A prosthetic hand bends at the wrist about this axle. A sprung push button at each end holds the hand's lock shut. Sizes run from the axle's centre.

- It turns in two reamed 6.0 mm holes, in aluminium cheeks that lie 5.2 to 9.2 mm to either side.
- Each button has a 3.96 mm shank that slides along the axle. Fully pressed, its foot is 3.8 mm from the centre, and its 5.7 mm collar must be stopped 11.4 mm from the centre.
- Behind each button a spring of 2.8 mm outside diameter stands on a floor 3.0 mm from the centre.
- A shouldered M2.5 screw enters square to the axle at mid-length. Its 3.56 mm shoulder seats 2.4 mm from the axis, and it pulls with 50 N.
- When the wearer leans on the hand, each button brings in 415 N sideways, 14.5 mm from the centre.
- Sweat and damp. 200 a year.

It is a plain pin that must be hollow at both ends and tapped in the middle. I turn it from 303 stainless, which stands sweat a little less well than 304 but cuts cleanly at this size. The outside is 5.96 mm, for 0.04 of play in the cheeks, and the length is 22.8, so the end faces themselves stop the buttons' collars.

Each end has a bore reamed to 4.0 mm as far as 3.6 mm from the centre, just past the pressed button's foot. A slightly smaller drilling goes on to the spring's floor at 3.0. That leaves 6 mm of solid metal in the middle for the M2.5 cross thread. A flat milled 2.4 mm from the axis, 5.2 wide, seats the screw's shoulder squarely.

The hollow part is the tightest place. At the middle of a cheek the lean gives 415 x 7.3 = 3,030 N mm, or about 180 MPa in a wall of 0.98 mm. This steel yields near 240, so the bores can't grow.

The model, in build123d:

```python
"""Wrist axle."""

from build123d import *

PLAY = 0.04  # running fits, taken off the shaft
LEAD_IN = 0.3
WRIST_AXLE_D = 6
AXLE_HALF = 11.4
BUTTON_D = 4
CATCH_FLOOR = 3
CATCH_REAMED = 3.6
GUIDE_SEAT = 2.4
SEAT_HALF = 2.6


def outline(corners, plane):
    """A polygon; a third number rounds its corner."""
    with BuildSketch(plane) as sketch:
        Polygon(*[corner[:2] for corner in corners], align=None)
        for u, v, radius in (corner for corner in corners if len(corner) > 2):
            fillet(sketch.vertices().sort_by_distance((u, v, 0))[0], radius)
    return sketch.sketch


def block(x0, x1, y0, y1, z0, z1, mode=Mode.ADD, at=Location()):
    with Locations(at * Pos((x0 + x1) / 2, (y0 + y1) / 2, (z0 + z1) / 2)):
        Box(abs(x1 - x0), abs(y1 - y0), abs(z1 - z0), mode=mode)


def rod(start, along, d, length, mode=Mode.ADD):
    with Locations(Plane(start, z_dir=along)):
        Cylinder(d / 2, length, align=(Align.CENTER, Align.CENTER, Align.MIN), mode=mode)


def hole(mouth, along, d, depth, sink=0.0):
    """A hole from its mouth, with a 90 degree countersink of diameter sink."""
    rod(mouth, along, d, depth, Mode.SUBTRACT)
    if sink:
        with Locations(Plane(mouth, z_dir=along)):
            Cone(sink / 2, d / 4, sink / 2 - d / 4, align=(Align.CENTER, Align.CENTER, Align.MIN), mode=Mode.SUBTRACT)


def turned(profile, axis=Axis.Z, mode=Mode.ADD):
    """A profile of (radius, place along the axis), revolved."""
    corners = profile if axis == Axis.Z else [(along, r) for r, along in profile]
    revolve(outline(corners, Plane.XZ), axis, mode=mode)


WRIST_R = (WRIST_AXLE_D - PLAY) / 2
WRIST_AXLE = [(0, AXLE_HALF), (WRIST_R - LEAD_IN, AXLE_HALF), (WRIST_R, AXLE_HALF - LEAD_IN)]
WRIST_AXLE += [(r, -z) for r, z in WRIST_AXLE[::-1]]

with BuildPart() as axle:
    turned(WRIST_AXLE)
    block(GUIDE_SEAT, 5, -5, 5, -SEAT_HALF, SEAT_HALF, Mode.SUBTRACT)  # seat of the guide screw
    hole((5, 0, 0), (-1, 0, 0), 2.5, 10)
    for side in (1, -1):
        hole((0, 0, side * AXLE_HALF), (0, 0, -side), BUTTON_D, AXLE_HALF - CATCH_REAMED, BUTTON_D + LEAD_IN)
        hole((0, 0, side * AXLE_HALF), (0, 0, -side), BUTTON_D - 0.2, AXLE_HALF - CATCH_FLOOR)

result = axle.part
```
